This part joins the fixed base of a telescope alignment platform to its azimuth bearing and to the flexible cup of its reducer. Heights are from the base's flat land.

- Bearing inner ring: bore 80 mm, 8 mm wide, standing on the land. It must be clamped down, touching nothing beyond 83.5 mm diameter.
- Base: a central pilot of 29.98 mm diameter, 2.2 mm high, and six M5 screws from below on a 62 mm circle.
- Reducer cup: its floor sits at 10.2 mm, with an 11 mm bore, six M4 screws on a 17 mm circle and two 3 mm pins on an 18.5 mm circle, midway between screws.
- A turning part passes overhead at 10.7 mm, outside the cup.
- Peak torque from the cup is 28 N·m; tipping moment on the bearing is 32 N·m.
- 50 a year.

Nearly every interface is round and shares one axis, so I turn the hub from aluminium bar and drill its bolt circles afterwards.

The outside is 79.98 mm for the 80 mm bearing bore. A collar of 83.5 mm reaches over the ring. The seat under that collar is 7.8 mm long and the ring is 8, so the M5 screws pull the collar onto the ring before the hub touches the base. That clamps the ring without a separate part.

A 30 mm recess, 2.5 mm deep, fits over the base's pilot and centres the hub. On top, a 10.98 mm spigot centres the cup.

If the cup's screws slip, the two pins carry the torque: 28 N·m / 18.5 mm is 1.5 kN each. Their holes are 2.98 mm, for a press fit.

The part in build123d (millimetres):

```python
"""Hub. z = 0 is its underside, which the ring holds 0.2 above the base's land."""

import math
from build123d import *

FIT = 0.02
LEAD_IN = 0.4
RING_ID = 80
RING_W = 8
RING_INNER_SHOULDER = 83.5
HUB_FLANGE_T = 2
HUB_PILOT_D = 30
HUB_PILOT_H = 2
HUB_PCD = 62
HUB_SCREWS = 6
NIP = 0.2  # the ring stands so far out of its seat, so that the screws clamp it
RING_SEAT = RING_W - NIP
HUB_T = RING_W + HUB_FLANGE_T
CUP_BORE = 11
CUP_PCD = 17
CUP_SCREWS = 6
CUP_DOWEL_TIGHT = 2.98
CUP_DOWEL_PCD = 18.5
SPIGOT_H = 2


def circle_of(diameter, count, start=0):
    return [(diameter / 2 * math.cos(a := math.radians(start + 360 * k / count)), diameter / 2 * math.sin(a)) for k in range(count)]


HUB_HOLES = circle_of(HUB_PCD, HUB_SCREWS)
CUP_HOLES = circle_of(CUP_PCD, CUP_SCREWS)
CUP_DOWEL_ANGLE = 180 / CUP_SCREWS
CUP_DOWELS = circle_of(CUP_DOWEL_PCD, 2, CUP_DOWEL_ANGLE)
X, Y, Z = Vector(1, 0, 0), Vector(0, 1, 0), Vector(0, 0, 1)


def at(x, y, z, out=Z):
    """A place whose z points along out."""
    return Plane((x, y, z), x_dir=Y if abs(out.X) else X, z_dir=out).location


def turned(profile):
    """A solid of revolution about z through (diameter, z) points."""
    with BuildPart() as part:
        with BuildSketch(Plane.XZ):
            Polygon(*[(d / 2, z) for d, z in profile], align=None)
        revolve(axis=Axis.Z)
    return part.part


def plain(d, depth):
    return turned([(0, 0), (d, 0), (d, -depth), (0, -depth)])


def holes(form, places):
    with Locations(*places):
        add(form, mode=Mode.SUBTRACT)


c, recess, ring, pilot = LEAD_IN, HUB_PILOT_H + 0.5, RING_ID - FIT, CUP_BORE - FIT
with BuildPart() as part:
    add(turned([(0, recess), (HUB_PILOT_D, recess), (HUB_PILOT_D, c), (HUB_PILOT_D + 2 * c, 0), (ring - 2 * c, 0), (ring, c), (ring, RING_SEAT), (RING_INNER_SHOULDER, RING_SEAT),
                (RING_INNER_SHOULDER, HUB_T), (pilot, HUB_T), (pilot, HUB_T + SPIGOT_H - c), (pilot - 2 * c, HUB_T + SPIGOT_H), (0, HUB_T + SPIGOT_H)]))
    holes(plain(5, HUB_T), [at(x, y, HUB_T) for x, y in HUB_HOLES])
    holes(plain(4, HUB_T), [at(x, y, HUB_T) for x, y in CUP_HOLES])
    holes(plain(CUP_DOWEL_TIGHT, HUB_T), [at(x, y, HUB_T) for x, y in CUP_DOWELS])

result = part.part
```
